This is the rigid centre of a crawler's 150 mm wheel, working in water and sludge. A polyurethane tread, 48 mm wide with a 134.1 mm bore, is bonded round it. Inside, a hub offers a 25 mm pilot that starts 19 mm from the tread's inner edge and is 29 mm long, behind it a 46 mm flange with four M4 threads on a 34 mm circle; a 25 mm washer covers the pilot's outer end. The M4 screws are 30 mm long. It must carry 425 N on landing and 13.5 N·m of drive torque, and be light enough that four do not burden a two-person lift. Output is 48 a year.

A solid disc would be heavy, so I turn the wheel from 6061-T6 and mill pockets that leave six ribs.

The rim is 134 mm outside and 4 mm thick, the tread's full 48 mm wide, with 0.05 mm all round for the adhesive. A 5 mm web starts at the hub's flange face and ends at the tread's middle, close under the load.

Six 5 mm ribs stand on the web's outer side. They are tallest at the boss, where a side push on the tread bends the wheel most, and fall toward the rim. The pocket corners have a 4.5 mm radius, so one ordinary cutter clears them.

The boss is 43 mm across and 24 mm deep. It covers the M4 heads on their 34 mm circle, leaves 6 mm of each 30 mm screw in the hub, and ends 5 mm short of the pilot's end, clear of the washer.

The part in build123d (millimetres):

```python
"""Wheel. It turns about z, which points outward from the crawler; the tread's inner edge lies at z = 41."""

from build123d import *

CLEAR = {3: 3.4, 4: 4.5, 5: 5.5, 6: 6.6, 8: 9, 10: 11}  # ISO 273 clearance holes
Z = Vector(0, 0, 1)
DOWN = (Align.CENTER, Align.CENTER, Align.MAX)
WHEEL_Z = (41, 89)
RIM_D = 134
RIM_ID = 126
WEB_Z, BOSS_D, BOSS_Z, RIBS, RIB_T, RIB_TOP, RIB_BLEND = (60, 65), 43, 84, 6, 5, (80, 71), 3
HUB_PILOT = 25
HUB_PCD = 34


def outline(points, plane=Plane.XY, radius=0):
    """A polygon as a sketch, with its corners rounded."""
    with BuildSketch(plane) as sketch:
        with BuildLine():
            Polyline(*points, close=True)
        make_face()
        if radius:
            fillet(sketch.vertices(), radius)
    return sketch.sketch


def section(points):
    """Half the section of a round piece, from (radius, z) points."""
    return outline(points, Plane.XZ)


def holes(points, normal, d, depth):
    """Holes from these points into a face that looks along the normal."""
    with Locations(*[Plane(tuple(p), z_dir=normal) for p in points]):
        Cylinder(d / 2, depth, align=DOWN, mode=Mode.SUBTRACT)


def circle_points(pcd, count, z=0, start=45):
    return [Vector(pcd / 2, 0, z).rotate(Axis.Z, start + k * 360 / count) for k in range(count)]


(inner, outer), rim, well, bore, boss = WHEEL_Z, RIM_D / 2, RIM_ID / 2, HUB_PILOT / 2, BOSS_D / 2
with BuildPart() as wheel:
    revolve(section([(bore, WEB_Z[0] + 0.6), (bore + 0.6, WEB_Z[0]), (well, WEB_Z[0]), (well, inner + 1), (well + 1, inner), (rim, inner), (rim, outer), (well + 1, outer), (well, outer - 1), (well, BOSS_Z), (bore, BOSS_Z)]), Axis.Z)
    with BuildSketch(Plane.XZ) as dish:  # the ribs fall from the boss to the rim
        Polygon((boss, BOSS_Z), (boss, RIB_TOP[0]), (well, RIB_TOP[1]), (well, BOSS_Z), align=None)
        fillet(dish.vertices().sort_by(Axis.Y)[:2], RIB_BLEND)
    revolve(axis=Axis.Z, mode=Mode.SUBTRACT)
    with BuildSketch(Plane.XY.offset(WEB_Z[1])) as pockets:
        Circle(well)
        Circle(boss, mode=Mode.SUBTRACT)
        with PolarLocations(well / 2, RIBS):
            Rectangle(well + 2, RIB_T, mode=Mode.SUBTRACT)
        fillet(pockets.vertices(), 4.5)
    extrude(amount=BOSS_Z - WEB_Z[1], mode=Mode.SUBTRACT)
    holes(circle_points(HUB_PCD, 4, BOSS_Z), Z, CLEAR[4], BOSS_Z - WEB_Z[0])

result = wheel.part
```
